The knee drive of a walking exoskeleton bulges forward, and is the first thing to hit chairs and door frames. It needs a replaceable guard, 200 a year for both legs. The drive is 32 mm thick. Seen from the side, with the knee axis as datum, its nose follows an arc of 32 mm radius centred 40 mm ahead and 14 below, then one of 21 mm radius centred 20 ahead and 35 below. Above the first arc the front runs straight up, 72 to 71 mm ahead of the axis, and at 22 above it turns forward in a hollow of 7 mm radius. M3 threads stand in both flanks at 69 ahead, 12 below and at 56.5 ahead, 38 below. The shank swings past behind, so nothing below the axis may come closer than 27 mm ahead of it. Clinic staff wipe the guard with disinfectant.

A knock should mark a cheap shell and not the machined drive. The guard is a U-shaped shell that slides on from the front and wraps the nose and both flanks.

It is printed in PA12, which is tough, and the curved shell needs no tool at this volume. The wall is 1.5 mm, so the knee grows only to 35.4 mm across. Round the nose there is 0.3 mm of play for the print's scatter, and between the flanks the inside is 32.4 mm wide. A width of 32.1 mm leaves the drive less than 0.1 mm in all, and a print that comes out 0.3 mm narrow then jams at the closed nose before its holes meet the threads. From 32.4 mm the same print still keeps 32.1 mm, and slides on.

The rear edge stands 30 mm ahead of the axis, clear of the shank. From there the upper edge slants forward to 23 mm above the axis. Two 3.4 mm holes in each flank take M3 screws, so a damaged guard comes off with one hex key. The shape is the same on both flanks, and one part serves either knee.

The part in CadQuery (millimetres):

```python
"""Knee guard."""

import math
import cadquery as cq

SHEET = 3.04
CLEAR = {3: 3.4}
ROOM = 13
FACE = ROOM + SHEET
NOSE_R = 28
KNEE_SEAM, KNEE_SEAM_END, KNEE_GUARD_T = (-70, 23), (-30, -4), 1.5  # the knee guard's edge runs between these points
KNEE_BACK = -97
KNEE_GUARD_SCREWS = [(-69, -12), (-56.5, -38)]
CAP_PLAY = 0.3
FLANK_PLAY = 0.16  # on each side of the drive, so that a print 0.3 narrow still slides on


def heading(a, b):
    """Direction of the tangent from circle a to circle b, each (x, y, r); a negative r is passed clockwise."""
    dx, dy = b[0] - a[0], b[1] - a[1]
    return math.degrees(math.atan2(dy, dx) + math.asin((a[2] - b[2]) / math.hypot(dx, dy)))


def on(circle, angle):
    """The point where a circle (x, y, r) is passed in the direction angle."""
    x, y, r = circle
    a = math.radians(angle - 90)
    return (x + r * math.cos(a), y + r * math.sin(a))


def slab(circles, half):
    """A plate from -half to half, bounded by tangents and arcs, anticlockwise round circles (x, y, r): r > 0 convex, r < 0 concave, 0 a corner."""
    start = on(circles[0], heading(circles[-1], circles[0]))
    profile = cq.Workplane("XY").workplane(offset=-half).moveTo(*start)
    for before, here, after in zip(circles[-1:] + circles[:-1], circles, circles[1:] + circles[:1]):
        arrive, leave, r = heading(before, here), heading(here, after), here[2]
        if r:
            turn = (leave - arrive) % 360 if r > 0 else -((arrive - leave) % 360)
            profile = profile.threePointArc(on(here, arrive + turn / 2), on(here, leave))
        profile = profile.lineTo(*on(after, leave))
    return profile.close().extrude(2 * half)


KNEE_BULGE = ((-78, 22, -7), (-40, -14, 32), (-20, -35, 21), (0, 0, NOSE_R))


def bulge(by, half):
    """The knee's bulge, grown by a distance."""
    circles = ((KNEE_BACK + 10, 63, 10), *KNEE_BULGE)
    return slab(tuple((x, y, r + by) for x, y, r in circles), half)


def make_knee_guard():
    """A shell over the knee's bulge, which is first to meet furniture."""
    (x, y), (end, low) = KNEE_SEAM, KNEE_SEAM_END
    inside = FACE + FLANK_PLAY
    outside = inside + KNEE_GUARD_T
    below_seam = slab(
        ((KNEE_BACK, y, 0), (KNEE_BACK, -70, 0), (end, -70, 0), (end - 6, low, 6), (x, y, 0)), outside
    )
    return (
        bulge(CAP_PLAY + KNEE_GUARD_T, outside)
        .intersect(below_seam)
        .cut(bulge(CAP_PLAY, inside))
        .copyWorkplane(cq.Workplane("XY", origin=(0, 0, outside)))
        .pushPoints(KNEE_GUARD_SCREWS)
        .hole(CLEAR[3])
    )


result = make_knee_guard()
```
